This cover closes the rod end of a 16 mm air cylinder. Datum: centre of its outer face, depth inward, x right, y up.
- Barrel joint at 11 mm; the bore's lead-in is 0.9 mm long; O-ring 14 x 1.
- Rod 8 mm, in a bush 8 x 10 x 8. Its seal needs a 12 mm groove from 0.8 to 3.6 mm, behind a 10 mm mouth.
- Guide bushes 4 x 5.5 x 10 at (9, 9) and (-9, -9), from the front.
- Clamp screws M6 at (-9, 9) and (9, -9): heads 8.6 mm, 90° cone from depth 3.5 mm, tops sunk 0.1 mm.
- M5 port on top at x = 2.6, depth 6.
- A cushion ring, 12.2 mm across, lands at depth 12.3 with up to 1.1 kN; the piston's metal face is then at 14.5.
- Outline: 29 mm square with three switch slots.
- 10 bar, piston speed 500 mm/s, 10,000 a year.

Rod, bush and bore must share one axis, so spigot, bush seat and seal groove are turned in one chucking, from a sawn length of 6063-T6 profile that already has the outline and slots. The corners and port are then milled, and the cover is anodised.

The spigot is 15.95 mm wide and ends at 13.8 mm, 0.7 mm short of the piston. Its O-ring groove starts 0.9 mm past the joint, clear of the lead-in, and squeezes the 1 mm cord by 20 %. The cushion lands in a 13.4 mm recess, which leaves 0.6 mm all round for it to bulge.

The bush blocks a straight drilling from port to chamber. A 1.2 mm passage therefore runs lengthwise between bush seat and O-ring groove, with walls of 0.4 and 0.6 mm behind its mouth. With 151 mm² of piston moving at 0.5 m/s, the air in it reaches 67 m/s.

The model, in build123d:

```python
"""Front cover."""

import math
from build123d import *

COVER_T = 11
CORNER_PITCH = 18  # mounting pattern of the size 16 flanges and feet
COVER_W = 29  # covers and plate come from one profile
SHOULDER_R = 10  # the sides curve in from the height of the corner holes
CORNER_R = 1
COVER_BREAK = 0.2
SLOT_ANGLES = (0, 180, 270)
SLOT_MOUTH = 5.5
SLOT_W = 6.9
SLOT_FLOOR = 9.3
SLOT_LIP = 12.8
SLOT_FLOOR_R = 0.9
SLOT_ROOT_R = 0.4
SLOT_LIP_R = 0.25
SLOT_MOUTH_R = 0.4
M5 = (5, 0.8)
THREAD_LEAD = 0.2
BORE_LEAD = 0.9  # 30 degree lead-in, whose mouth is wider than the free piston seal and O-rings
SPIGOT_D = 15.95
SPIGOT_L = 2.8
SPIGOT_LEAD = 0.2
GLAND_D = 14.4  # groove for a metric O-ring 14 x 1
GLAND_W = 1.2
GLAND_LAND = BORE_LEAD  # keeps the O-ring behind the barrel's lead-in
RECESS_D = 13.4  # a cushion ring lands in this recess and has room to bulge there
COLLAR_BORE_D = 9.6
COLLAR_BORE_DEPTH = 3  # a 90 degree seat follows and leaves a wall to the port
COLLAR_HOLE_D = 6.2
PORT_OFFSET = 2.6  # ports for M5 push-in fittings and throttles
PORT_BACK = 6
PORT_TAPPED = 6.5  # full thread for a stud of 4 mm
PORT_DRILLED = 7.8
PORT_LEAD = 0.1
AIRWAY_D = 2
DRILL_POINT = 118
SEAL_MOUTH_D = 10
SEAL_GROOVE_D = 12
SEAL_GROOVE_FROM = 0.8
SEAL_GROOVE_W = 2.8
ROD_HOLE_D = 8.6
BUSH_LEAD = 0.2
GUIDE_SEAT_DEPTH = 10.2
GUIDE_HOLE_D = 5.1  # the reamer's pilot hole, whose rest is the bush's shoulder
PASSAGE_D = 1.2  # runs between the rod bush and the O-ring groove
PASSAGE_MOUTH_D = 1.4  # countersunk, so that no sharp edge meets the cushion ring
PASSAGE_Y = 5.4
PASSAGE_END = 5.3
FRONT_AIRWAY_Y = 5.1
ROD_D = 8
GUIDE_D = 4
CUSHION_T = 2.2
CUSHION_ROOM = 0.7  # before metal meets metal; the rated blow at 10 bar takes 0.6 of it
ROD_BUSH = dict(bore=ROD_D, outside=10, length=8)  # ISO 3547
GUIDE_BUSH = dict(bore=GUIDE_D, outside=5.5, length=10)  # ISO 3547
TAN30 = math.tan(math.radians(30))
CORNER = CORNER_PITCH / 2
MOUNT_CORNERS = [(-CORNER, CORNER), (CORNER, -CORNER)]
GUIDE_CORNERS = [(CORNER, CORNER), (-CORNER, -CORNER)]
COVER_L = COVER_T + SPIGOT_L
FRONT_RECESS_DEPTH = CUSHION_T - CUSHION_ROOM
FRONT_FLOOR = COVER_L - FRONT_RECESS_DEPTH
COLLAR_SEAT_APEX = COLLAR_BORE_DEPTH + COLLAR_BORE_D / 2


def section(width):
    """The outline that plate, covers and barrel share: a square with curved shoulders and three T-slots."""
    half = width / 2
    top = half - SHOULDER_R + math.sqrt(SHOULDER_R**2 - (half - CORNER) ** 2)
    with BuildSketch() as sketch:
        with BuildLine():
            for side in (1, -1):
                RadiusArc((side * top, -side * half), (side * half, -side * CORNER), -SHOULDER_R)
                Line((side * half, -side * CORNER), (side * half, side * CORNER))
                RadiusArc((side * half, side * CORNER), (side * top, side * half), -SHOULDER_R)
                Line((side * top, side * half), (-side * top, side * half))
        make_face()
        fillet([v for v in sketch.vertices() if math.isclose(abs(v.Y), half)], CORNER_R)
        with Locations(*[Rot(Z=angle) for angle in SLOT_ANGLES]):
            with Locations((SLOT_FLOOR, 0)):
                Rectangle(SLOT_LIP - SLOT_FLOOR, SLOT_W, align=(Align.MIN, Align.CENTER), mode=Mode.SUBTRACT)
                Rectangle(half, SLOT_MOUTH, align=(Align.MIN, Align.CENTER), mode=Mode.SUBTRACT)
        for out, across, radius in ((SLOT_FLOOR, SLOT_W, SLOT_FLOOR_R), (SLOT_LIP, SLOT_W, SLOT_ROOT_R),
                                    (SLOT_LIP, SLOT_MOUTH, SLOT_LIP_R), (half, SLOT_MOUTH, SLOT_MOUTH_R)):
            fillet([v for v in sketch.vertices() if math.dist(sorted((abs(v.X), abs(v.Y))), (across / 2, out)) < 1e-3], radius)
    return sketch.sketch


def turned(outline):
    """The solid of revolution about Z of an outline of (radius, z) points."""
    with BuildPart(mode=Mode.PRIVATE) as part:
        with BuildSketch(Plane.XZ):
            with BuildLine():
                Polyline(*outline, close=True)
            make_face()
        revolve(axis=Axis.Z)
    return part.part


def drill_point(d):
    return d / 2 / math.tan(math.radians(DRILL_POINT / 2))


def hole(d, depth, lead=0, pointed=False):
    """A hole from z = 0 downward, with a 45 degree lead-in, and a flat floor or a drill's point."""
    mouth = [(d / 2 + lead, 0), (d / 2, -lead)] if lead else [(d / 2, 0)]
    return turned([(0, 0), *mouth, (d / 2, -depth), (0, -depth - pointed * drill_point(d))])


def tapped_hole(thread, tapped, drilled, lead=THREAD_LEAD):
    """A blind thread from z = 0 downward, with the tap drill's hole below it."""
    r, core = thread[0] / 2, (thread[0] - thread[1]) / 2
    return turned([(0, 0), (r + lead, 0), (r, -lead), (r, -tapped), (core, -tapped), (core, -drilled), (0, -drilled - drill_point(2 * core))])


def underside(depth):
    """The plane at that depth from which holes run upward."""
    return Plane((0, 0, -depth), x_dir=(1, 0, 0), z_dir=(0, 0, -1))


def cover(collar_corners, airway_y, recess_depth):
    """What both covers have: outer face at z = 0, spigot with O-ring groove, seats for collar screws, and the port."""
    r, gland = SPIGOT_D / 2, COVER_T + GLAND_LAND
    with BuildPart(mode=Mode.PRIVATE) as part:
        extrude(section(COVER_W), amount=-COVER_T)
        chamfer(part.faces().sort_by(Axis.Z)[-1].edges(), COVER_BREAK)
        add(turned([(0, -COVER_T), (r, -COVER_T), (r, -gland), (GLAND_D / 2, -gland), (GLAND_D / 2, -gland - GLAND_W),
                    (r, -gland - GLAND_W), (r, SPIGOT_LEAD - COVER_L), (r - SPIGOT_LEAD * TAN30, -COVER_L), (0, -COVER_L)]))
        with Locations(underside(COVER_L)):
            add(hole(RECESS_D, recess_depth), mode=Mode.SUBTRACT)
        seat = turned([(0, 0), (COLLAR_BORE_D / 2, 0), (COLLAR_BORE_D / 2, -COLLAR_BORE_DEPTH),
                       (COLLAR_HOLE_D / 2, COLLAR_HOLE_D / 2 - COLLAR_SEAT_APEX), (COLLAR_HOLE_D / 2, -COVER_T), (0, -COVER_T)])
        with Locations(*collar_corners):
            add(seat, mode=Mode.SUBTRACT)
        with Locations(Plane((PORT_OFFSET, COVER_W / 2, -PORT_BACK), z_dir=(0, 1, 0))):
            add(tapped_hole(M5, PORT_TAPPED, PORT_DRILLED, PORT_LEAD), mode=Mode.SUBTRACT)
            add(hole(AIRWAY_D, COVER_W / 2 - airway_y - drill_point(AIRWAY_D), pointed=True), mode=Mode.SUBTRACT)
    return part.part


seat, groove_to = ROD_BUSH["outside"] / 2, SEAL_GROOVE_FROM + SEAL_GROOVE_W
shoulder = FRONT_FLOOR - ROD_BUSH["length"]
with BuildPart() as part:
    add(cover(MOUNT_CORNERS, FRONT_AIRWAY_Y, FRONT_RECESS_DEPTH))
    add(turned([(0, 0), (SEAL_MOUTH_D / 2 + COVER_BREAK, 0), (SEAL_MOUTH_D / 2, -COVER_BREAK), (SEAL_MOUTH_D / 2, -SEAL_GROOVE_FROM),
                (SEAL_GROOVE_D / 2, -SEAL_GROOVE_FROM), (SEAL_GROOVE_D / 2, -groove_to), (ROD_HOLE_D / 2, -groove_to),
                (ROD_HOLE_D / 2, -shoulder), (seat, -shoulder), (seat, BUSH_LEAD / TAN30 - FRONT_FLOOR),
                (seat + BUSH_LEAD, -FRONT_FLOOR), (0, -FRONT_FLOOR)]), mode=Mode.SUBTRACT)
    with Locations(*GUIDE_CORNERS):
        add(hole(GUIDE_BUSH["outside"], GUIDE_SEAT_DEPTH, BUSH_LEAD), mode=Mode.SUBTRACT)
        Hole(GUIDE_HOLE_D / 2)
    with Locations(underside(FRONT_FLOOR)), Locations((PORT_OFFSET, -PASSAGE_Y)):
        add(hole(PASSAGE_D, FRONT_FLOOR - PASSAGE_END - drill_point(PASSAGE_D), pointed=True), mode=Mode.SUBTRACT)
        add(turned([(0, 0), (PASSAGE_MOUTH_D / 2, 0), (0, -drill_point(PASSAGE_MOUTH_D))]), mode=Mode.SUBTRACT)

result = part.part
```
